- A carrying handle on top of a 147 mm round underwater hull; one handle may have to hold the whole vehicle.
- Load: 370 N at mid-grip, either straight up or nearly along the hull.
- Datum: hull axis for height, handle centre for length, mm.
- Two closed steel straps, 12.5 × 0.8, hold it down at ±107. They are sprung round the hull first and must then enter the handle from the side.
- Rubber pads 2.5 thick lie between handle and hull at the straps.
- The hull has blind pockets at ±120, 6.2 across and 1.5 deep, for 6 mm pegs. It may not be drilled through.
- Room for four fingers: at least 160 long and 25 high at the middle.
- Sea and fresh water; 80 a year.

A handle this size in 6061 can be milled from flat bar from its two sides, so 80 a year need no mould. Anodising protects it.

The opening is 174 long and 27.5 high at the middle. The grip is 24 wide and 7 thick, with 2 mm rounded edges. Taken as simply supported at the straps, 214 apart, it bends with 370 × 214/4 / 187 = 106 MPa, well inside the alloy's strength.

Each foot has a 3 mm slit that opens into the hand space. A strap passes under the grip and slides outward into the slit, where 4.5 mm of foot lies beneath it.

Friction alone should not hold a vehicle hanging on end. Each foot therefore has a 6 mm hole, 6.5 deep, for a pressed-in peg that drops into the hull's pocket. Along their middle the feet stand 2 mm off the hull, which squeezes the 2.5 mm pads there by 0.5. The ends slope down to the hull to shed weed.

The model, in FreeCAD:

```python
"""Handle."""

import FreeCAD as App
import Part
from FreeCAD import Vector

HULL_R = 73.5
HANDLE_L = 264
HANDLE_W = 24
HANDLE_TOP = 108
HANDLE_GAP = 174
HANDLE_BAR = 7
HANDLE_EDGE = 2
STRAP_SPAN = 214
STRAP_W = 12.5
SADDLE_TOP, SLIT_W = 80, 3  # a strap slides sideways into a slit in the handle's foot
HANDLE_FOOT = 75.5
PEG = (6, 10)
PEG_SPAN = 240
PEG_DEPTH = 1.5


def via(*point):
    """Marks a point of an outline that an arc passes through."""
    return ("via", point)


def outline(*points):
    """A closed face in the XZ plane through corners (x, z), with arcs where via() stands between two."""
    edges = []
    last, middle = Vector(points[0][0], 0, points[0][1]), None
    for point in (*points[1:], points[0]):
        if point[0] == "via":
            middle = Vector(point[1][0], 0, point[1][1])
            continue
        end = Vector(point[0], 0, point[1])
        if middle:
            edges.append(Part.Arc(last, middle, end).toShape())
        else:
            edges.append(Part.LineSegment(last, end).toShape())
        last, middle = end, None
    return Part.Face(Part.Wire(edges))


SLIT_END = STRAP_SPAN / 2 + STRAP_W / 2 + 0.25
PEG_SEATS = [Vector(side * PEG_SPAN / 2, 0, HANDLE_FOOT) for side in (-1, 1)]
PEG_GRIP = HULL_R - PEG_DEPTH + PEG[1] - HANDLE_FOOT


def handle_body():
    """The handle with its slits, before its long edges are rounded."""
    gap, under = HANDLE_GAP / 2, HANDLE_TOP - HANDLE_BAR
    toe, shoulder, corner = (HANDLE_L / 2 + 3, HANDLE_FOOT), (HANDLE_L / 2 - 26, HANDLE_TOP - 8), (gap, under - 5)
    low, high = SADDLE_TOP, SADDLE_TOP + SLIT_W
    tip = (SLIT_END + SLIT_W / 2, SADDLE_TOP + SLIT_W / 2)
    side = outline((gap, HANDLE_FOOT), toe, shoulder, via(0, HANDLE_TOP), (-shoulder[0], shoulder[1]), (-toe[0], HANDLE_FOOT),
                   (-gap, HANDLE_FOOT), (-gap, low), (-SLIT_END, low), via(-tip[0], tip[1]), (-SLIT_END, high), (-gap, high),
                   (-gap, corner[1]), via(0, under), corner,
                   (gap, high), (SLIT_END, high), via(*tip), (SLIT_END, low), (gap, low))
    side.translate(Vector(0, -HANDLE_W / 2, 0))
    body = side.extrude(Vector(0, HANDLE_W, 0))
    for (x, z), radius in ((shoulder, 60), (corner, 11), (toe, HANDLE_EDGE + 0.2)):
        places = [Vector(way * x, 0, z) for way in (-1, 1)]
        body = body.makeFillet(radius, [e for e in body.Edges
                                        if any(e.CenterOfMass.distanceToPoint(p) < 1e-4 for p in places)])
    return body


handle = handle_body()
handle = handle.makeFillet(HANDLE_EDGE, [e for e in handle.Edges
                                         if abs(abs(e.CenterOfMass.y) - HANDLE_W / 2) < 1e-4])
for seat in PEG_SEATS:
    handle = handle.cut(Part.makeCylinder(PEG[0] / 2, PEG_GRIP, seat))

result = handle
Part.show(result)
```
